One of two side rails that carry a wheelchair's seat, which folds down as the patient is raised. Datum: the rear hinge axis, with the seat level; sizes are forward and down.

- Hinge: a 16 mm tube, on a plain bush of 18 mm outside diameter.
- Four cross bars meet the rail's inner face, 107 mm below the hinge and 87, 197, 318 and 426 mm forward, each held by an M8 thread. A link also pulls at the third.
- The bars end 212 mm from the chair's middle. On the hinge tube a fixed spacer begins at 221.2 mm, and the bush's 1 mm flange needs part of that gap.
- Worst load on each rail, with a 100 kg patient on the seat's front edge: 780 N down at the front bar, 290 N up at the third, and 1.3 kN in the link.
- Webbing straps, 50 mm wide and 2 mm thick, hold the cushion. They pass through the rail and round its top edge, centred 146, 262 and 374 mm forward.
- 600 a year.

The gap at the hinge allows a flat plate and little more, so it is 8 mm thick, cut by water jet, with its holes finished in a jig. It drops from a 32 mm eye at the hinge to a straight run 27 mm deep along the bars.

Slots 13 mm wide between the holes let the straps through and take out weight. They also set the material. Ahead of the third bar, the 780 N bends the two 7 mm strips beside the slot: 390 × 35 / 65 = 209 MPa. The rail's own bending adds about 38 MPa. That is nearly 250 MPa before any peak at the slot's rounded end, which would take 6061 past its yield of 276. In 7075-T6, which yields at about 470, I estimate a peak of 390 MPa. This is the rail's weak spot and must be tested. A laser would leave fine cracks in the cut edges of 7075, just where this peak lies, hence the water jet.

The hinge hole is reamed to 18 mm and chamfered for the bush. The M8 holes are 8.2 mm. The rail is anodised. Sharp edges would fray the straps, so the edges of their three slots, and of the rail's outline up to the eye, are rounded by 0.5 mm before anodising.

CAD program (CadQuery, mm):

```python
"""Seat rail."""

import math
import cadquery as cq


def polar(point, length, angle):
    return point[0] + length * math.cos(math.radians(angle)), point[1] + length * math.sin(math.radians(angle))


LEAD_IN = 0.5
PLATE = 8
BAR_D = 16
RAIL_WIDTH = 27
RAIL_DROP = -107
RAIL_KNEE = 72
SEAT_BARS = (87, 197, 318, 426)
STRAP_ROUND = 0.5  # on the edges that the straps bear on

half, knee, end = RAIL_WIDTH / 2, (RAIL_KNEE, RAIL_DROP), (SEAT_BARS[-1], RAIL_DROP)
drop = math.degrees(math.atan2(RAIL_DROP, RAIL_KNEE))
inside = polar(knee, half / math.cos(math.radians(drop / 2)), drop / 2 + 90)
outside = polar(knee, -half / math.cos(math.radians(drop / 2)), drop / 2 + 90)

rail = (
    cq.Workplane("XY")
    .moveTo(*polar((0, 0), half, drop + 90))
    .lineTo(*inside)
    .lineTo(end[0], end[1] + half)
    .threePointArc((end[0] + half, end[1]), (end[0], end[1] - half))
    .lineTo(*outside)
    .lineTo(*polar((0, 0), -half, drop + 90))
    .close()
    .extrude(PLATE)
)
for corner, radius in ((inside, 12), (outside, 12 + RAIL_WIDTH)):
    rail = rail.edges("|Z").edges(cq.selectors.NearestToPointSelector((*corner, PLATE / 2))).fillet(radius)

rail = rail.pushPoints([polar((0, 0), 70, drop)]).slot2D(76 + 13, 13, drop).cutBlind(PLATE)
for a, b in zip(SEAT_BARS, SEAT_BARS[1:]):
    rail = rail.pushPoints([((a + b) / 2, RAIL_DROP)]).slot2D(b - a - 2 * 19 + 13, 13).cutBlind(PLATE)

# The straps bear on the rail's top and on their slots' upper edges; each rounding runs on round its slot, or along the outline to the eye.
rail = rail.edges("|X").filter(lambda e: e.Center().y > RAIL_DROP).fillet(STRAP_ROUND)

rail = rail.union(cq.Workplane("XY").circle(32 / 2).extrude(PLATE))  # the hinge's eye

# Reamed hole, chamfered on both faces
rail = (
    rail.pushPoints([(0, 0)])
    .circle((BAR_D + 2) / 2)
    .cutBlind(PLATE)
    .edges("%CIRCLE")
    .filter(lambda e: abs(e.radius() - (BAR_D + 2) / 2) < 1e-3)
    .chamfer(LEAD_IN)
)
rail = rail.pushPoints([(u, RAIL_DROP) for u in SEAT_BARS]).circle(8.2 / 2).cutBlind(PLATE)

result = rail
```
